The upper member of a drop-down container door is also its handle and its latch.

- Posts stand 1,409 mm apart. Each has an open-topped cradle, 25.4 mm long measured from the post and 27.4 mm wide inside. The member's ends lie in the two cradles when the door is shut.
- The door can shift 1.5 mm endwise.
- When open, the door hangs upside down, and the member passes between thicker column feet 1,397 mm apart without touching them.
- Three uprights, 25.4 mm square, join it from below, at the middle and 659 mm each way. A sheet lies against their inner faces and overlaps the member.
- Castings push it outward with 0.21 kN, spread along it.
- A gloved worker lifts the door by it from beneath.

600 are needed yearly, and the price leaves no room for bought latches.

If the rail simply runs on past the end uprights, its own ends become the latch lugs and nothing has to be added. I use 25.4 mm square mild-steel tube, which has 1 mm of play on each side in the cradles.

The length lies between two limits. The ends must pass the column feet when open, yet stay well inside the cradles when shut. At 1,388 mm each end clears the feet by 4.5 mm, or 3 mm with the door shifted fully. Shut, it lies 14.9 mm deep in each cradle, and never less than 13.4 mm.

Each lug reaches 22.5 mm past the upright. The push of the castings gives 0.21 × 1,388 / 8 = 36 Nm, about 22 MPa with a 3 mm wall, so the rail stays straight and keeps both lugs engaged. The 4 mm corner radii are kind to the hand and help the ends into the cradles.

CAD program (CadQuery, mm):

```python
"""Long door top rail."""

import cadquery as cq

LENGTH = 1524
POST = 50.8
SLEEVE = 63.5
SLEEVE_WALL = 6
SLEEVE_PLAY = (SLEEVE - POST) / 2 - SLEEVE_WALL  # the post is clamped to the sleeve's inboard walls to weld
POST_Y = (LENGTH - SLEEVE) / 2 - SLEEVE_PLAY
LONG = 2 * POST_Y - POST
TUBE_WALL = 3
TUBE = 25.4
TUBE_R = 4
DOOR_GAP = 3  # over the wall when shut, and past the sleeves when open
END_PLAY = 1.5  # from the post to the pivot pin, set as the pin is welded
LUG_PLAY = SLEEVE_WALL + END_PLAY + DOOR_GAP  # from the post to the end of the door's top rail


def tube(length, w, h, wall, r):
    """A length of hollow section along X, centred on the origin."""
    bore = cq.Workplane("XY").box(length, w - 2 * wall, h - 2 * wall).edges("|X").fillet(r - wall)
    return cq.Workplane("XY").box(length, w, h).edges("|X").fillet(r).cut(bore)


length = LONG - 2 * LUG_PLAY

result = tube(length, TUBE, TUBE, TUBE_WALL, TUBE_R)
```
